This part closes the back of a 55 mm square servo motor and holds rear bearing, encoder and sockets. Datum: the joint with the motor body, z rearward, y up.

- Body: 50 mm bore; M3 threads at (±23.5, ±14.8).
- Bearing: 22 mm outside, z = -2.5 to 4.5, free to float, with a 1.6 mm spring washer behind it.
- Windings: sensor beads at radius 15.5 to 20.5 mm reach z = -1.5; leads leave at (±13, 12).
- Encoder: seat at z = 20, 45.4 mm wide, M2.5 screws at (±20.3, 0), 12 mm hub, 8 mm shaft.
- End cover: at z = 29, M3 screws at (±20, ±20), 1 mm seal cord on a 48 mm circle.
- Two sockets on top: x = ±14, z = 14, flanges 25.5 mm square, M2.5 screws ±9.9 mm from each centre.

Leads from windings and encoder must reach the sockets, and an M3 earth screw is needed. Dry hall; 1,000 a year.

Rotor and stator must share one axis, so the 22 mm bearing seat and the 49.96 mm pilot are cut in one set-up. I mill the part from square 6061 bar and paint its outside black; the joint faces stay bare to carry the earth.

The seat runs back to z = 6.1, which holds bearing and spring washer. A ring groove in the pilot's face clears the sensor beads by 1 mm.

From the rear, a 46 mm room takes the encoder and leaves a flat face for the seal cord. Below the encoder's seat, the upper part is cut deeper, to z = 8. This is the wire room: two 6 mm holes bring the leads in, two 10 mm holes lead up to the sockets, and the earth screw stands on its floor. 1.9 mm of metal remains over the bearing seat.

The top corners are almost square, 0.5 mm in radius, to give the two socket flanges a full flat. The body screws sink 10 mm, below the end cover.

The part in build123d (millimetres):

```python
"""Motor rear housing."""

import math
from build123d import *

def four(x, y):
    return [(x, y), (-x, y), (-x, -y), (x, -y)]


PITCH = {2.5: 0.45, 3: 0.5, 4: 0.7, 5: 0.8, 6: 1, 8: 1, 10: 1.25, 13: 1, 16: 1, 18: 1, 23: 1, 24: 1}
CLEAR = {2.5: 2.9, 3: 3.4, 4: 4.5, 5: 5.5, 6: 6.6}
PLAY = 0.04  # comes off a pilot that centres in a bore
EDGE = 0.3
ENTRY_L, ENTRY_SLOPE = 0.8, math.tan(math.radians(30))  # the mouth of a bore that takes a bearing, bush or seal
PILOT_L = 3
MOTOR_W, MOTOR_R = 55, 3
FLANGE_L = 10
BODY_L = 94
REAR_L = 29
REAR_X = FLANGE_L + BODY_L
END_BOLTS = four(20, 20)
TIE_BOLTS = four(23.5, 14.8)
TIE_SINK_D = 6
REAR_SINK_L = 10
END_TAP_L = 10
REAR_BEARING, REAR_BEARING_X, WAVE_L, REAR_HOLE_D = (8, 22, 7), 101.5, 1.6, 9
REAR_SEAT_TO = REAR_BEARING_X + REAR_BEARING[2] + WAVE_L - REAR_X
ENCODER_ROOM_D = 46
ENCODER_FLOOR = 20
WIRE_FLOOR = 8
WIRE_ROOM_FROM = 6.5
ENCODER_BOLTS = [(20.3, 0), (-20.3, 0)]
HUB_RELIEF_D, HUB_RELIEF_L, COILS_RELIEF_W, COILS_RELIEF_L = 14, 1, 10, 2.5
LEAD_HOLES, LEAD_HOLE_D, EARTH_BOLT, SMALL_TAP_L = [(-13, 12), (13, 12)], 6, (3, 17), 6
WIRE_HOLE_D = 10
WIRE_HOLE_TO = 12
STATOR_D = 50
COILS_R = 18
SOCKET_AT = 14
SOCKET_Y = 14
SOCKET_BOLTS = four(9.9, 9.9)
CENTRE = [(0, 0)]
TOP = Plane.ZX  # for holes from above: spots are (z, x)


def turned(points, mode=Mode.ADD):
    """Revolves an outline of (diameter, z) about Z."""
    with BuildSketch(Plane.XZ) as half:
        Polygon(*[(d / 2, z) for d, z in points], align=None)
    revolve(half.sketch, Axis.Z, mode=mode)


def prism(sketch, z0, z1, mode=Mode.ADD, plane=Plane.XY):
    extrude(plane.offset(z0) * sketch, z1 - z0, dir=plane.z_dir, mode=mode)


def pocket(sketch, z0, z1, plane=Plane.XY):
    prism(sketch, z0, z1, Mode.SUBTRACT, plane)


def boss(d, z0, z1, spots=CENTRE, plane=Plane.XY, mode=Mode.ADD):
    with BuildSketch() as circles:
        with Locations(*spots):
            Circle(d / 2)
    prism(circles.sketch, z0, z1, mode, plane)


def hole(d, z0, z1, spots=CENTRE, plane=Plane.XY):
    boss(d, z0, z1, spots, plane, Mode.SUBTRACT)


def tapped(d, z0, z1, spots=CENTRE, plane=Plane.XY):
    """A thread from z0 to z1; its core hole goes two pitches further."""
    hole(d, z0, z1, spots, plane)
    hole(d - PITCH[d], z1, z1 + math.copysign(2 * PITCH[d], z1 - z0), spots, plane)


def entry(d, z, inward):
    """The lead-in of a bore whose mouth is at z."""
    turned([(0, z), (d + 2 * ENTRY_L * ENTRY_SLOPE, z), (d, z + inward * ENTRY_L), (0, z + inward * ENTRY_L)], Mode.SUBTRACT)


def block(sketch, length):
    """A housing's body, with both rims broken."""
    with BuildPart() as body:
        prism(sketch, 0, length)
        chamfer(body.faces().filter_by(Plane.XY).edges(), EDGE)
    add(body.part)


SOCKET_SPOTS = [(SOCKET_AT, -SOCKET_Y), (SOCKET_AT, SOCKET_Y)]
SOCKET_TAPS = [(z + dz, x + dx) for z, x in SOCKET_SPOTS for dz, dx in SOCKET_BOLTS]


def rear_outline():
    """Square at the top, where the sockets stand."""
    with BuildSketch() as s:
        Rectangle(MOTOR_W, MOTOR_W)
        fillet(s.vertices().group_by(Axis.Y)[0], MOTOR_R)
        fillet(s.vertices().group_by(Axis.Y)[-1], 0.5)
    return s.sketch


def wire_room():
    with BuildSketch() as s:
        Circle(ENCODER_ROOM_D / 2)
        split(bisect_by=TOP.offset(WIRE_ROOM_FROM))
        fillet(s.vertices().group_by(Axis.Y)[0], 4.5)
    return s.sketch


def ring(d, bore, length):
    with BuildPart() as p:
        boss(d, 0, length)
        hole(bore, 0, length)
    return p.part


with BuildPart() as p:
    block(rear_outline(), REAR_L)
    boss(STATOR_D - PLAY, -PILOT_L, 0)
    hole(REAR_BEARING[1], -PILOT_L, REAR_SEAT_TO)
    entry(REAR_BEARING[1], -PILOT_L, 1)
    add(Pos(Z=-PILOT_L) * ring(2 * COILS_R + COILS_RELIEF_W, 2 * COILS_R - COILS_RELIEF_W, COILS_RELIEF_L), mode=Mode.SUBTRACT)
    hole(REAR_HOLE_D, 0, REAR_L)
    hole(ENCODER_ROOM_D, ENCODER_FLOOR, REAR_L)
    hole(HUB_RELIEF_D, ENCODER_FLOOR - HUB_RELIEF_L, ENCODER_FLOOR)
    pocket(wire_room(), WIRE_FLOOR, ENCODER_FLOOR)
    hole(LEAD_HOLE_D, -PILOT_L, WIRE_FLOOR, LEAD_HOLES)
    hole(CLEAR[3], 0, REAR_L, TIE_BOLTS)
    hole(TIE_SINK_D, REAR_L - REAR_SINK_L, REAR_L, TIE_BOLTS)
    tapped(3, REAR_L, REAR_L - END_TAP_L, END_BOLTS)
    tapped(3, WIRE_FLOOR, WIRE_FLOOR - SMALL_TAP_L, [EARTH_BOLT])
    tapped(2.5, ENCODER_FLOOR, ENCODER_FLOOR - SMALL_TAP_L, ENCODER_BOLTS)
    hole(WIRE_HOLE_D, WIRE_HOLE_TO, MOTOR_W / 2, SOCKET_SPOTS, TOP)
    tapped(2.5, MOTOR_W / 2, MOTOR_W / 2 - SMALL_TAP_L, SOCKET_TAPS, TOP)

result = p.part
```
